Background: this part links the upper contact of a 100 A outdoor fuse cutout to the line conductor's clamp. Its datum is the upper M8 bolt's centre on the contact's outer face.

- Contact foot: 25 mm wide, lying flat at the datum from 13 mm below the bolt to about 15 mm above
- Hood, behind the foot: the contact passes through its slot, 26 mm wide, from 13.5 to 24 mm above the bolt
- Bolt: carriage type with 8 mm square neck, galvanised, head 20 mm across, on the outer side
- Clamp: hangs on a second such bolt, upright, 47.5 mm outward. Its seat bears against a face 21.5 mm below the datum.
- A tab of the clamp rises past that face, 12.5 mm beyond the clamp bolt
- Conductor pull: 200 N outward, about 30 mm below the datum
- 100 A continuous at up to 60 °C, in rain
- Quantity: 30,000 a year

An angle of copper strip, 27 × 3 mm, does the whole job. Its 81 mm² carries 100 A at 1.2 A/mm², and the width covers the contact's foot. The upper leg ends 33 mm above the bolt, so it also covers the hood's slot.

Strength sets the thickness. The conductor pulls 20 mm below the edge of the bolt head, so 200 N × 20 mm on 27 × 3²/6 = 40.5 mm³ is about 100 MPa. The strip must therefore be half-hard. At 2 mm the stress would be 220 MPa, above the roughly 200 at which half-hard copper yields.

It is stamped, and bent with 3 mm inside radius, one thickness. Two 8.8 mm square holes hold the bolts' necks, so each nut is tightened with one spanner. The lower leg ends 12 mm beyond the clamp bolt, which leaves the clamp's tab 0.5 mm. Tin on the whole part keeps the bolted joints from corroding in the rain.

CAD program (OpenSCAD, mm):

```openscad
// Top terminal. The brief's datum lies at [176.5, 0, 55]; +x points outward and +z up.

$fn = 96;

BOLT_Z = 55;
SQUARE_HOLE = 8.8;
HOOD_X = 175;
CONTACT_T = 1.5;
BAR_T = 3;
BAR_W = 27;
BAR_Z = 35;
TOP_BAR_X = HOOD_X + CONTACT_T + BAR_T / 2;
TOP_BAR_PATH = [[TOP_BAR_X, 88], [TOP_BAR_X, BAR_Z], [236, BAR_Z]];
TOP_CLAMP_X = 224;

function arc(centre, r, from, to, steps = $fn / 4) =
    [for (i = [0 : steps])
        let (a = from + (to - from) * i / steps)
        centre + r * [cos(a), sin(a)]];

// Flat stock bent along its middle line, with that inside radius.
// The path goes down, then along +x.
module strip(path, thickness, radius, width) {
    half = thickness / 2;
    centre = path[1] + (radius + half) * [1, 1];

    rotate([90, 0, 0])
        linear_extrude(height = width, center = true)
            polygon(concat(
                [path[0] - [half, 0]],
                arc(centre, radius + thickness, 180, 270),
                [path[2] - [0, half], path[2] + [0, half]],
                arc(centre, radius, 270, 180),
                [path[0] + [half, 0]]
            ));
}

difference() {
    strip(TOP_BAR_PATH, BAR_T, BAR_T, BAR_W);
    for (p = [[TOP_BAR_X, 0, BOLT_Z], [TOP_CLAMP_X, 0, BAR_Z]])
        translate(p)
            cube(SQUARE_HOLE, center = true);
}
```
